- Carrying handle of a 17 L mop bucket; full, the bucket weighs about 180 N.
- Datum: middle of the pivot axis, 13 mm below the bucket's rim.
- Ears: one on each side, 2.4 mm thick, centred 153.9 mm from the datum. Each has a round 6.6 mm seat, entered from below through a 4.8 mm throat. The bucket's wall is 148 mm from the datum.
- Rim: 155.3 mm to each side. The spout reaches 174 mm forward, and the handle must swing past it.
- At rest it falls forward onto an 8 mm cross wire, 253 mm from the axis.
- Gripped by four wet fingers. It should go on by hand, without separate fasteners.
- 10,000 a year; water and detergent.

The arms' inner faces are 312 mm apart, which clears the 310.6 mm rim. The bow reaches 251 mm forward, so it swings past the spout and comes to lie on the wire.

Glass-filled PP is stiff enough for 180 N and stays sound in the wet. Each end has a 6 mm stud with an 11 mm head. The stud snaps up through the 4.8 mm throat, and the head keeps the arm from spreading off its ear. With 90 N acting 2.1 mm from its root, the stud bends at about 9 MPa.

The section is a band 15 wide and 4 thick, with a rib outside. At the shoulders, where the arms turn in to the grip, a 3 mm web deepens it. The worst stress there is an estimated 22 MPa, to be tested.

A wavy inner strip at 26 mm pitch fits four fingers and leaves the grip hollow, without thick plastic that would sink. The mould parts along the bail's middle, through the studs, so it needs no slides.

The part in CadQuery (millimetres):

```python
"""Bail. It lies flat, with its studs on the y axis and its grip toward +x."""

import math

import cadquery as cq

BAIL_Y = 156
BAIL_ARM = 171
BAIL_REACH = 251
BAIL_GRIP = 98
BAIL_WIDE, BAIL_T, BAIL_RIB, BAIL_RIB_H = 15, 4, 4, 6
FINGERS, FINGER_PITCH, FINGER_DEEP, FINGER_WALL = 4, 26, 16, 3
STUD = 6
STUD_LONG = 3.4
STUD_HEAD = 11
STUD_HEAD_T = 2.4
DRAFT = 1


def across(point, along):
    """The workplane square to a line at a point, with x to the left and y up."""
    return cq.Workplane(cq.Plane(origin=point, xDir=(-along.y, along.x, 0), normal=along))


def band(points, radius, wide, high):
    """A strip of even width along a line with rounded corners and ends.

    It reaches high above and below z = 0, narrowing both ways by the mould's draft.
    """
    a = wide / 2
    b = a - high * math.tan(math.radians(DRAFT))
    section = [(a, 0), (b, high), (-b, high), (-a, 0), (-b, -high), (b, -high)]
    half = [(0, -high), (b, -high), (a, 0), (b, high), (0, high)]

    points = [cq.Vector(*p) for p in points]
    ways = [(q - p).normalized() for p, q in zip(points, points[1:])]

    start = points[0]
    strip = across(start, ways[0]).polyline(half).close().revolve(180, (0, 0), (0, 1))
    for corner, d, e in zip(points[1:-1], ways, ways[1:]):
        turn = math.atan2(d.x * e.y - d.y * e.x, d.dot(e))
        side = math.copysign(1, turn)
        setback = radius * math.tan(abs(turn) / 2)
        stop = corner - d * setback
        straight = across(start, d).polyline(section).close().extrude((stop - start).Length)
        bend = (
            across(stop, d)
            .polyline(section)
            .close()
            .revolve(math.degrees(abs(turn)), (side * radius, 0), (side * radius, side))
        )
        strip = strip.union(straight).union(bend)
        start = corner + e * setback

    stop, d = points[-1], ways[-1]
    straight = across(start, d).polyline(section).close().extrude((stop - start).Length)
    tip = across(stop, d * -1).polyline(half).close().revolve(180, (0, 0), (0, 1))
    return strip.union(straight).union(tip)


def bow(out, tail):
    y, x, cut = BAIL_Y + out, BAIL_REACH + out, out / 3
    return [(-tail, -y), (BAIL_ARM + cut, -y), (x, -BAIL_GRIP - cut), (x, BAIL_GRIP + cut), (BAIL_ARM + cut, y), (-tail, y)]


x, end = BAIL_REACH + BAIL_T / 2, FINGERS * FINGER_PITCH / 2
wave = [(x - FINGER_DEEP + 4 * (k % 2), k * FINGER_PITCH / 2 - end) for k in range(2 * FINGERS + 1)]
web = [(BAIL_ARM - FINGER_DEEP / 2, -BAIL_Y - 1), (x - FINGER_DEEP - 1, FINGER_DEEP / 2 - BAIL_GRIP), *wave]
web += [(u, -v) for u, v in web[1::-1]]
wave = [(x, -end - FINGER_DEEP), *wave, (x, end + FINGER_DEEP)]

bail = (
    band(bow(BAIL_T / 2, STUD), 12, BAIL_T, BAIL_WIDE / 2)
    .union(band(bow(BAIL_T + BAIL_RIB_H / 2 - 0.5, STUD / 2), 16, BAIL_RIB_H + 1, BAIL_RIB / 2))
    .union(band(wave, 8, FINGER_WALL, BAIL_WIDE / 2 - 1))
)

# a web that deepens along the shoulders carries the full bucket
bail = bail.union(
    cq.Workplane("XY")
    .polyline([*bow(BAIL_T / 2, 0)[1:-1], *web[::-1]])
    .close()
    .extrude(FINGER_WALL / 2, both=True)
)

for side in (-1, 1):
    inner = cq.Workplane("XZ", origin=(0, side * (BAIL_Y - STUD_LONG), 0))
    stud = inner.circle(STUD / 2).extrude(-side * (STUD_LONG + 1))
    head = inner.circle(STUD_HEAD / 2).extrude(side * STUD_HEAD_T, combine=False)
    bail = bail.union(stud).union(head)

result = bail
```
